The lens of a line scanner has a barrel threaded M12 × 0.5 over 15 mm and is focused by turning it, 1 mm each way, then locked by a ring 15 mm across on the same thread. It needs a threaded seat in a nylon block that is 7.7 mm thick, with a 14 mm reamed hole; taking the block's sensor side as zero, the seat is fitted from there through an opening only 16 mm high, centred on the lens, and the ring tightens from the far side. The lens weighs 5 g, stray reflections must be kept down, the focus must hold for years, and 300 seats are needed a year.

A 0.5 mm pitch is too fine for a thread in nylon that must be turned, locked and stay put, so the thread goes into a turned sleeve of 6061 aluminium, anodised black. Seat, end face and thread come from one chucking, so the lens stands square.

The outside is 14.05 mm, a light press in the block, and about 1 mm of wall remains round the 12 mm thread. A flange 15.5 mm across and 1 mm thick sets the depth and still passes the 16 mm opening.

With a smooth body, that press wouldn't surely hold for years: creep can take more than half of its 0.05 mm, and a warming by 20 °C opens the nylon hole by about 0.02 mm more than the aluminium grows. So the body has a diamond knurl 3 mm long next to the flange, raised to 14.2 mm, whose crests bite 0.1 mm deep into the nylon all round; the other 5 mm stay at 14.05 mm, go in first and keep the sleeve square. The knurl is rolled before the bore is cut, as it could squeeze a wall of 1 mm. The program draws it as a plain band as high as its crests.

The body is 8 mm long in a 7.7 mm block, so its end stands 0.3 mm proud. The lock ring therefore bears on metal; on nylon, its grip would fade as the plastic creeps. With the flange the thread is 9 mm long, which steadies the barrel throughout its 2 mm of focusing.

The part in build123d (millimetres):

```python
"""Lens sleeve. Pressed into the lens block up to its flange. The lens turns in its thread, and the lock ring bears on its end."""

from build123d import *

LENS_D = 12
SLEEVE_D = 14.05
SLEEVE_L = 8
KNURL_D = 14.2
KNURL_L = 3
SLEEVE_FLANGE_D = 15.5
SLEEVE_FLANGE_T = 1
ON_BASE = (Align.CENTER, Align.CENTER, Align.MIN)
HANGING = (Align.CENTER, Align.CENTER, Align.MAX)

with BuildPart() as sleeve:
    Cylinder(SLEEVE_D / 2, SLEEVE_L, align=ON_BASE)
    chamfer(sleeve.edges().group_by(Axis.Z)[-1], 0.3)
    Cylinder(KNURL_D / 2, KNURL_L, align=ON_BASE)  # diamond knurl, drawn as a plain band as high as its crests
    Cylinder(SLEEVE_FLANGE_D / 2, SLEEVE_FLANGE_T, align=HANGING)
    Hole(LENS_D / 2)

result = sleeve.part
```
